A fixed internal gear is needed for a planetary stage with a 10:1 reduction.

1. Three planets run inside it, centres 6.75 mm from the axis: 36 teeth, module 0.3, 20°, profile shift −0.5, 11.1 mm tip and 9.75 mm root diameter, 8 mm wide, teeth thinned by 0.03 mm.
2. The sun has 9 teeth.
3. It slides forward into a 37 H6 bore and is clamped between two faces 9 mm apart, with the planets midway between them.
4. Three M2.5 screws pass through it on a 32 mm circle at 30, 150 and 270°. A fixed 2.5 mm dowel at 90° on the same circle enters from the front.
5. It holds 1.35 N m: 37 N a mesh, or 111 N if one planet takes everything.
6. It runs in grease. Make 5,000 a year.

For 10:1 with a 9-tooth sun the ring needs 81 teeth, and (81 − 36) × 0.3 / 2 gives the 6.75 mm orbit.

It is turned from 42CrMo4 tube already toughened to 30 HRC, then broached, drilled and ground outside. Hardening after broaching could warp a thin toothed ring.

- The bore is 23.6 mm, which leaves 0.175 mm to the planets' roots. The tooth spaces are widened by 0.03 mm for backlash.
- The tooth roots lie on 24.75 mm. That leaves 2.2 mm of steel inside the 2.9 mm screw holes, with 1.0 mm outside them.
- The outside is 36.98 mm, to slide into its seat.
- The dowel hole is 2.6 mm and countersunk in front, where the dowel enters.
- The ring fills the 9 mm between its clamping faces, so its teeth overlap the planets at both ends.

CAD program (CadQuery, mm):

```python
"""Ring gear. Slides into the housing over the dowel, and is clamped by the motor's spigot."""

from math import acos, cos, degrees, pi, radians, sin, tan
import cadquery as cq

lead_in = 0.3
threads = {2: (0.4, 1.6, 2.2), 2.5: (0.45, 2.05, 2.9), 3: (0.5, 2.5, 3.4), 4: (0.7, 3.3, 4.5)}
screw_thread = 2.5
gear_screw_circle, gear_screw_angle = 32, 30
module, pressure_angle, shift, tooth_thinning = 0.3, 20, 0.5, 0.03
ring_teeth = 81
ring_bore = 23.6
ring_root_d = module * (ring_teeth + 2.5 - 2 * shift)
ring_d = 37
ring_width = 9
dowel_angle = 90
dowel_hole = 2.6
spigot_play = 0.02  # ring gear and motor spigot in the housing's 37 H6 bore


def polar(r, angle):
    return r * cos(radians(angle)), r * sin(radians(angle))


def spaced(d, count, first):
    return [polar(d / 2, first + 360 * k / count) for k in range(count)]


gear_screw_spots = spaced(gear_screw_circle, 3, gear_screw_angle)
dowel_spot = polar(gear_screw_circle / 2, dowel_angle)


def sleeve(bore, outside, length, edge):
    """A plain ring, with its four edges broken."""
    return (
        cq.Workplane("XY")
        .circle(outside / 2)
        .circle(bore / 2)
        .extrude(length)
        .faces("|Z")
        .edges()
        .chamfer(edge)
    )


def flank(teeth, profile_shift, thinning, r):
    """Degrees from the middle of an involute tooth to its flank at radius r."""
    alpha, pitch_r = radians(pressure_angle), module * teeth / 2
    at_r = acos(min(pitch_r * cos(alpha) / r, 1))
    thickness = module * (pi / 2 + 2 * profile_shift * tan(alpha)) - thinning
    return degrees(thickness / (2 * pitch_r) + tan(alpha) - alpha - tan(at_r) + at_r)


def gear_outline(teeth, profile_shift, thinning, root_d, tip_d):
    """Spur teeth, the first of them on +x."""
    root, tip, pitch = root_d / 2, tip_d / 2, 360 / teeth
    middle = (root + tip) / 2
    half = {r: flank(teeth, profile_shift, thinning, r) for r in (root, middle, tip)}
    outline = cq.Workplane("XY").moveTo(*polar(root, -half[root]))
    for k in range(teeth):
        a = k * pitch
        outline = (
            outline
            .threePointArc(polar(middle, a - half[middle]), polar(tip, a - half[tip]))
            .threePointArc(polar(tip, a), polar(tip, a + half[tip]))
            .threePointArc(polar(middle, a + half[middle]), polar(root, a + half[root]))
            .threePointArc(polar(root, a + pitch / 2), polar(root, a + pitch - half[root]))
        )
    return outline.close()


teeth_cutter = gear_outline(
    ring_teeth, -shift, -tooth_thinning, ring_bore - 0.1, ring_root_d
).extrude(ring_width)

ring = (
    sleeve(ring_bore, ring_d - spigot_play, ring_width, lead_in)
    .cut(teeth_cutter)
    .faces(">Z")
    .workplane(origin=(0, 0, ring_width))
    .pushPoints(gear_screw_spots)
    .hole(threads[screw_thread][2])
    .pushPoints([dowel_spot])
    .cskHole(dowel_hole, dowel_hole + 2 * lead_in, 90)
)

result = ring
```
